The battery of a toy quadcopter needs its top closed so that a child can't open it. The same part must stop the battery from going in upside down, and its latch from being bent too far.

Datum: the rim of the ABS tray below, y from its nose. The tray is 27.6 mm wide and 48.8 mm long, with walls 1 mm thick. Its nose is 15.8 mm wide and widens to full width at y = 5.9. A pointed ridge 0.3 mm high runs along the rim. Two cheeks at x = ±7.1, 1.25 mm thick, run on to y = 67, level with the rim and with the same ridge. Between them the latch hinges at y = 48.8, its top 7.75 mm below the rim. It needs 5° of lift and must not pass 7°.

At the nose is a socket 6.4 mm wide, top at −3.65, in a notch 6.8 mm wide that is open up to the rim. A pouch cell from y = 10 to 46.5 may swell to the rim. Ahead of it a stop stands at each side wall, from x = ±10.5 outward, its front face at y = 8.7 and its top at −0.3. The bay is 28.3 mm wide at most, with side walls up to −0.3. The frame above is at +1.1. 200,000 a year.

A closure that a child can't undo, on an ABS tray with a ridge round its rim, points to ultrasonic welding. So the lid is ABS too, moulded 0.9 mm thick. It clears the frame above by 0.2 mm.

Rails widen it to 29.2 mm. The right way up they ride above the bay's side walls; upside down they are too wide for the bay's 28.3 mm.

A tail roofs the two cheeks and carries a rib that hangs 5.8 mm below the rim. The latch meets it at 6.5°, after it has freed and before it is overbent.

Short tongues locate the lid for welding: at the nose, ahead of the cell on both sides, and between the cheeks. None lies over the pouch, so a swollen cell presses on a flat face only. A tab closes the gap above the socket, 0.2 mm clear of it. The nose's upper edge is bevelled to lead the battery in.

CAD program (CadQuery, mm):

```python
"""Battery lid, the right way up. The tray's rim lies at z = 21.4, and its nose at y = -18.5."""

import math
import cadquery as cq

WALL = 0.9
DRAFT = 1
LEAN = math.tan(math.radians(DRAFT))
SLIP = 0.1  # play on each side of a moulded spigot
CELL_W = 25
CELL_Y = -12
CELL_SEAL = 3.5
CELL_STOP_Y = CELL_Y + CELL_SEAL - 0.3
PACK_HALF, PACK_NOSE_HALF, PACK_NOSE, PACK_SHOULDER, PACK_END = 13.8, 7.9, -18.5, -12.6, 30.3
PACK_Z, PACK_TOP, CASE_WALL, TONGUE_T = 12.25, 22.3, 1, 1.1  # the cell may swell by 0.6
PACK_FLOOR, LID_Z = PACK_Z + CASE_WALL, PACK_TOP - WALL
RAIL_HALF, RAIL_FROM = 14.6, -11.5  # rails on the lid, which are too wide for the bay if the module is upside down
ENTRY_L, ENTRY_H = 1.2, 0.7  # lead-ins of module and bay
LATCH_W = 10.5
LATCH_T = 1.4
LATCH_END = 48.5
LATCH_LIFT = 6.5
PAD_Y = 46.8
CHEEK_X = 7.1
CHEEK_T = 1.25
BAY_MOUTH = 27
JACK_W = 6.4
JACK_H = 4.5


def drafted(half, z0, z1, corner=0):
    """A prism on an outline that is symmetric about x = 0; it narrows by the draft from z0 to z1."""
    points = [*half, *[(-x, y) for x, y in reversed(half)]]
    plan = cq.Sketch().polygon([*points, points[0]])
    if corner:
        plan = plan.vertices().fillet(corner).reset()
    return cq.Workplane("XY", origin=(0, 0, z0)).placeSketch(plan).extrude(z1 - z0, taper=DRAFT)


def rib(x0, x1, width, z0, z1):
    """A straight rib along x that narrows by the draft from z0 to z1."""
    inset = abs(z1 - z0) * LEAN
    return (
        cq.Workplane("XY", origin=((x0 + x1) / 2, 0, z0))
        .rect(x1 - x0, width)
        .workplane(offset=z1 - z0)
        .rect(x1 - x0 - 2 * inset, width - 2 * inset)
        .loft(ruled=True)
    )


def wedge(half, y, z, run, rise):
    """What a lead-in takes off an edge that lies along x at y, z: run along y, and rise along z."""
    corners = [(y - run, z - 2 * rise), (y - run, z + 2 * rise), (y + 2 * run, z - rise), (y + 2 * run, z - 2 * rise)]
    return cq.Workplane("YZ").polyline(corners).close().extrude(half, both=True)


def pack_outline(grow, end):
    """Half the battery's outline, grown at the sides and the nose."""
    slant = grow * math.tan(math.radians(22.5))
    return [(PACK_NOSE_HALF + slant, PACK_NOSE - grow), (PACK_HALF + grow, PACK_SHOULDER - slant), (PACK_HALF + grow, end)]


def make_battery_lid():
    lid = (
        drafted(pack_outline(0, PACK_END), LID_Z, PACK_TOP, 1.3)
        .union(drafted([(RAIL_HALF, RAIL_FROM), (RAIL_HALF, BAY_MOUTH - 1)], LID_Z, PACK_TOP))
        .cut(wedge(PACK_HALF, PACK_NOSE, PACK_TOP, ENTRY_L * 0.7, -ENTRY_H * 0.7))
    )
    # A tail roofs the cheeks; its rib stops the latch before it is overbent
    lid = lid.union(drafted([(CHEEK_X + CHEEK_T / 2, PACK_END - 1), (CHEEK_X + CHEEK_T / 2, LATCH_END)], LID_Z, PACK_TOP))
    lift = math.radians(LATCH_LIFT)
    stop_z = PACK_Z + LATCH_T / 2 + LATCH_T / 2 / math.cos(lift) + (PAD_Y + 0.5 - PACK_END) * math.tan(lift)
    lid = lid.union(rib(-LATCH_W / 2, LATCH_W / 2, CHEEK_T, LID_Z, stop_z).translate((0, PAD_Y, 0)))
    # A tab closes the notch over the socket. Tongues locate the lid for welding: at the nose, before the cell's stops and between the cheeks; none lies over the pouch
    tab = rib(-JACK_W / 2 - 0.1, JACK_W / 2 + 0.1, TONGUE_T, LID_Z, PACK_FLOOR + JACK_H + 2 * SLIP)
    lid = lid.union(tab.translate((0, PACK_NOSE + TONGUE_T / 2 + 0.1, 0)))
    inset = CASE_WALL + TONGUE_T / 2 + SLIP
    tongue = rib(CELL_W / 2 - 2, PACK_HALF - CASE_WALL - SLIP - 0.05, TONGUE_T, LID_Z, LID_Z - 1.4).translate(
        (0, CELL_STOP_Y - 1.5 * TONGUE_T - SLIP / 2, 0)
    )
    between = CHEEK_X - CHEEK_T / 2 - SLIP
    lid = (
        lid.union(tongue)
        .union(tongue.mirror("YZ"))
        .union(rib(-between, between, TONGUE_T, LID_Z, LID_Z - 1.2).translate((0, PACK_END + 2, 0)))
    )
    nose_half = PACK_NOSE_HALF - CASE_WALL - 0.2
    return lid.union(rib(-nose_half, nose_half, TONGUE_T, LID_Z, LID_Z - 1.2).translate((0, PACK_NOSE + inset, 0)))


result = make_battery_lid()
```
